- Holds a round signal lamp on a drone's outer wall and hides its fixing; no screw may show outside.
- Datum: the wall's outer face, on the lamp's axis, outward positive, mm.
- Lens: 33 diameter, with a central recess of 15.3 diameter, floor at 2.7 and rim at 3.6. Below the recess a 5.1 hole runs through lens and circuit board.
- Wall: 1.4 thick, with a slot at least 4.9 wide.
- Behind the wall: a spacer of 5.2 bore and 2 thickness, then a washer whose near face is at −3.4.
- Screw from inside: 2.2 × 6.5 thread-forming, head on the washer at −4.2.
- Light load; outdoors, dry.
- 15,000 a year.

The cap is a nail with a hollow shank: the head presses on the lens, and the screw pulls the shank from inside. PC-ABS takes a thread-forming screw well and is injection moulded, parted under the head.

The head is 15 mm across, sits in the lens's recess and is gently domed to 4.6 mm. The stem is 4.8 mm, so it passes the slot and all the holes before the washer. It ends at −3.0, 0.4 mm short of the washer. If it reached the washer, the screw would tighten on the stem and leave the lamp loose; this way it clamps lens, wall and spacer together.

The pilot hole runs up to 3.3. The screw's tip ends at 2.3, with 5.3 mm of its length in the stem, and 1.3 mm of material stays over the hole. A flat, 0.5 mm deep in the head's rim, takes the gate, so its scar can't touch the lens.

The part in build123d (millimetres):

```python
"""Light cap."""

import math
from build123d import *

BAND_WALL = 1.4
LIGHT_H = 3.6
LIGHT_CAP_D = 15
LIGHT_CAP_Z = 2.7
GATE_FLAT = LIGHT_CAP_D / 2 - 0.5  # a flat on the cap's rim keeps its gate's scar off the lens
LIGHT_HOLE = 5.1
LIGHT_SPACER = (8, 5.2, 2)
LIGHT_BACK = -BAND_WALL - LIGHT_SPACER[2]  # the cap's stem ends 0.4 short of it, so that its screw clamps the wall
PILOT = 1.7


def post(d, z0, z1, at=(0, 0), draft=0.0):
    """A round post or pin, d across at z0, that narrows toward z1 by its draft."""
    plane = Plane((*at, z0), x_dir=(1, 0, 0), z_dir=(0, 0, z1 - z0))
    if not draft:
        return Solid.make_cylinder(d / 2, abs(z1 - z0), plane)
    return Solid.make_cone(d / 2, d / 2 - abs(z1 - z0) * math.tan(math.radians(draft)), abs(z1 - z0), plane)


def rib(x0, x1, y0, y1, z0, z1, draft=0.5):
    """A block with these sizes at z0, that narrows toward z1 by its draft."""
    x0, x1, y0, y1 = min(x0, x1), max(x0, x1), min(y0, y1), max(y0, y1)
    ends = [Wire.make_polygon([(x0 + e, y0 + e, z), (x1 - e, y0 + e, z), (x1 - e, y1 - e, z), (x0 + e, y1 - e, z)])
            for z, e in ((z0, 0), (z1, abs(z1 - z0) * math.tan(math.radians(draft))))]
    return Solid.make_loft(ends, ruled=True)


def pilot(z0, z1, at):
    """A deep cored hole for a 2.2 screw, with its mouth at z0."""
    return post(PILOT + 0.1, z0, z1, at, 0.65)


def dome(top, radius, reach, low):
    """A round block whose top is a cap of that radius."""
    rim, half = ((r, 0, top - radius + math.sqrt(radius ** 2 - r * r)) for r in (reach, reach / 2))
    side = Wire([Edge.make_three_point_arc((0, 0, top), half, rim), *Wire.make_polygon([rim, (reach, 0, low), (0, 0, low), (0, 0, top)], close=False).edges()])
    return Solid.revolve(Face(side), 360, Axis.Z)


with BuildPart() as cap:
    add([dome(LIGHT_H + 1, 40, LIGHT_CAP_D / 2, LIGHT_CAP_Z), post(LIGHT_HOLE - 0.3, LIGHT_CAP_Z + 0.1, LIGHT_BACK + 0.4, draft=0.7)])
    add([pilot(LIGHT_BACK + 0.4, 3.3, (0, 0)), rib(-5, 5, -LIGHT_CAP_D, -GATE_FLAT, LIGHT_CAP_Z, LIGHT_H + 1, -1)], mode=Mode.SUBTRACT)

result = cap.part
```
